- This part fills the open corner between a drone's two frame plates, beside an arm root, and carries a position lamp.
- Datum: hub centre, x right, y forward, z from mid-height between the plates. The corner described is the right rear one.
- Frame plates: inner faces at z = ±16. Each has a 3.8 mm hole at (112, -170) for a 3.5 × 13 tapping screw. Their edge runs along y = -185 to x = 124, then at 45° towards (170, -139).
- Arm root: a 40 mm round bar on the diagonal from the centre through (1, -1), at z = 0, with flats at z = ±16 where it lies between the plates.
- Hub wall: ends at x = 80. The outer face of a web stands at y = -136.
- Lamp: 5 × 19 × 30 mm, glued in, facing out along the diagonal. Its 2.5 mm lead runs into the hub.
- The same part must serve all four corners, which are mirrored in pairs.
- Outdoors, in spray; light handling loads only. The hub behind is sealed: the seams round this part are closed with non-setting sealant at assembly.
- 200 a year.

Mirrored corners would normally need two parts. I make the cap symmetrical about its mid-height, so turning it over gives the other hand.

It is sintered in PA12: 200 a year don't pay for a mould, and the shape has a round scoop, a pocket and a cross hole. The body is 32 mm high to fill the gap between the plates. A 40.6 mm scoop along the diagonal clears the arm root by 0.3 mm all round.

The lamp sits in a 19.3 mm wide slot, 2.8 mm deep, so it stands about 2 mm proud and can be seen from the side. A 5 mm hole takes its lead from the slot's floor through to the hub side. The lamp covers that hole, and its glue must run unbroken round it, or spray gets into the sealed hub along the lead. A pocket open towards the hub lightens the inner end and leaves 2.5 mm walls. One 2.7 mm pilot hole runs right through, so a tapping screw bites from either plate.

The model, in CadQuery:

```python
"""Corner cap."""

import math
import cadquery as cq

TAPPING_PILOT = 2.7
FOLD_R = 325
ROOT_D = 40
ROOT_NECK_END = -106.5
ROOT_H = 32
HUB_X = 143
HUB_Y = 185
HUB_WALL = 2.5
TONGUE_X = 80
PRINT_GAP = 0.3
DECK_PLAN = [(HUB_X, 112), (170, 139), (124, HUB_Y)]
CORNER_SCREW, CORNER_LAMP, CORNER_LAMP_Y = (112, -170), (5, 19, 30), -32.5


def polar(radius, angle):
    return radius * math.cos(math.radians(angle)), radius * math.sin(math.radians(angle))


def block(x0, x1, y0, y1, z0, z1):
    return cq.Workplane(origin=(x0, y0, z0)).box(x1 - x0, y1 - y0, z1 - z0, centered=False)


def on_arm(points, angle):
    """Points measured from the arm's hinge, FOLD_R out from the hub's centre, as they lie in the hub's plan."""
    c, s = polar(1, angle)
    return [((FOLD_R + x) * c - y * s, (FOLD_R + x) * s + y * c) for x, y in points]


CORNER_FACE_R, ROOT_FLANK = FOLD_R + ROOT_NECK_END, 14
CORNER_PLANE = cq.Plane(origin=(0, 0, 0), xDir=(1, -1, 0), normal=(0, 0, 1))

inner, h = TONGUE_X + PRINT_GAP, ROOT_H / 2
root_side = on_arm([(ROOT_NECK_END - 0.2, -ROOT_FLANK), (ROOT_NECK_END - 34, -ROOT_FLANK)], -45)
plan = [(inner, -HUB_Y), (DECK_PLAN[2][0] - 0.3, -HUB_Y), *root_side, (inner, root_side[1][1])]

root = (
    cq.Workplane(cq.Plane(origin=(0, 0, 0), xDir=(0, 0, 1), normal=CORNER_PLANE.xDir))
    .circle(ROOT_D / 2 + PRINT_GAP)
    .extrude(FOLD_R)
)
pocket = block(inner + HUB_WALL, 97, -HUB_Y + HUB_WALL, -140, -h + HUB_WALL, h - HUB_WALL)
lamp = (
    cq.Workplane(CORNER_PLANE)
    .center(CORNER_FACE_R, CORNER_LAMP_Y)
    .box(6, CORNER_LAMP[1] + PRINT_GAP, 2 * h)
)
wire_hole = cq.Workplane("YZ", origin=(130, -177, 0)).circle(5 / 2).extrude(-52)
screw_hole = cq.Workplane(origin=(*CORNER_SCREW, -h)).circle(TAPPING_PILOT / 2).extrude(2 * h)

result = (
    cq.Workplane("XY")
    .workplane(offset=-h)
    .polyline(plan)
    .close()
    .extrude(2 * h)
    .cut(root)
    .cut(pocket)
    .cut(lamp)
    .cut(wire_hole)
    .cut(screw_hole)
)
```
